We need a carrying handle for a portable instrument case, 2,000 a year. It hangs flat against the front when idle and swings up past horizontal for carrying. The load is 100 N at the middle of the grip, outdoors from −10 to 40 °C.

All sizes are from the middle of the pivot axis, with the handle hanging.

- Two lugs on the case, each at most 5 mm thick, are centred 53.5 mm to either side. Their front faces are 5.3 mm ahead of the axis, and they reach from 19 mm above it to 8 mm below it.
- A steel pin, 3 mm thick and 16 mm long, is fixed in the middle of each lug.
- Guards on the case stand at least 62.8 mm to either side.
- The wall is 11 mm behind the axis and the ground 59 mm below it.
- A round valve, 29 mm across, sits on the wall at the middle, its centre 3.5 mm below the axis. It comes to within 3 mm of the axis plane, so the handle must hang around it.

Four fingers need about 85 mm of width.

A bow with forked ends suits this layout. Each fork straddles its lug with a 5.3 mm slot, so the pin is loaded on both sides and does not tip. The eyes have 3.3 mm bores for free swing and end at least 0.7 mm short of the guards. When the handle is lifted, the floor of the slot meets the lug at about 144° and stops it.

The opening is 90 mm wide and reaches 31 mm below the axis. That admits four fingers and clears the valve, whose lower edge is at 18 mm.

The grip is 17 mm deep and 9 mm thick. Taken as a beam between the pivots, it carries 100 × 107/4 = 2,675 N·mm. On about 350 mm³ of section that gives 8 MPa, low enough for PP.

Injection moulding in PP calls for even sections, so the grip is cored from behind, leaving side walls of about 3 mm and a front of 4.5 mm, or 2.5 mm under the groove along the grip. The hollow faces the case. The mould parts in the handle's middle plane, and the pivot holes are drilled in line afterwards.

The model, in build123d:

```python
"""Handle. Lying in x and y, with the pivots on the x axis."""

from build123d import *

ROOM_L = 211
LUG_X = 53.5
LUG_T = 5
HANDLE_T = 9
FORK_W = 17
HANDLE_PIN = (3, 16, -2.2, 2.2)
PIN_PLAY = 0.3
SIDES = (-1, 1)


def mirrored(xs, *rest):
    return [(s * x, *rest) for x in xs for s in SIDES]


def pin_hole(d, length):
    return Cylinder(d / 2, length, rotation=(0, 90, 0), mode=Mode.SUBTRACT)


drilled = True

outer, inner = LUG_X + FORK_W / 2, LUG_X - FORK_W / 2
with BuildPart() as handle:
    with BuildSketch() as bow:
        Polygon((outer, 0), (inner, 0), (inner, -31), (-inner, -31), (-inner, 0), (-outer, 0), (-outer, -33), (-41, -48), (41, -48), (outer, -33), align=None)
        fillet(vertices().group_by(Axis.Y)[2], 13)
        fillet(vertices().filter_by(lambda v: v.Y < -32), 5)
    extrude(amount=HANDLE_T / 2, taper=1.5)
    fillet(handle.edges().group_by(Axis.Z)[-1].filter_by(lambda e: e.center().Y < -1), 1.5)
    mirror(about=Plane.XY)
    with BuildPart() as eyes:
        with Locations(*mirrored([LUG_X], 0)):
            Cylinder(HANDLE_T / 2 + 0.2, FORK_W + 0.2, rotation=(0, 90, 0))
        fillet(eyes.edges().filter_by(GeomType.CIRCLE), 1.5)
    with BuildSketch(Plane.XY.offset(HANDLE_T / 2)):  # groove along the grip
        with BuildLine():
            Polyline((-57, -23), (-57, -30.5), (-39, -41.5), (39, -41.5), (57, -30.5), (57, -23))
            offset(amount=1.5)
        make_face()
    extrude(amount=-2, mode=Mode.SUBTRACT)
    with BuildSketch():  # cored from behind
        offset(bow.sketch, -3.2)
        split(bisect_by=Plane.XZ.offset(19))
    extrude(amount=-HANDLE_T, taper=-1.5, mode=Mode.SUBTRACT)
    with BuildSketch():  # forks
        with Locations(*mirrored([LUG_X], 0)):
            RectangleRounded(LUG_T + 0.3, 32, 2)
    extrude(amount=HANDLE_T, both=True, taper=-1, mode=Mode.SUBTRACT)
    if drilled:
        pin_hole(HANDLE_PIN[0] + PIN_PLAY, ROOM_L)

result = handle.part
```
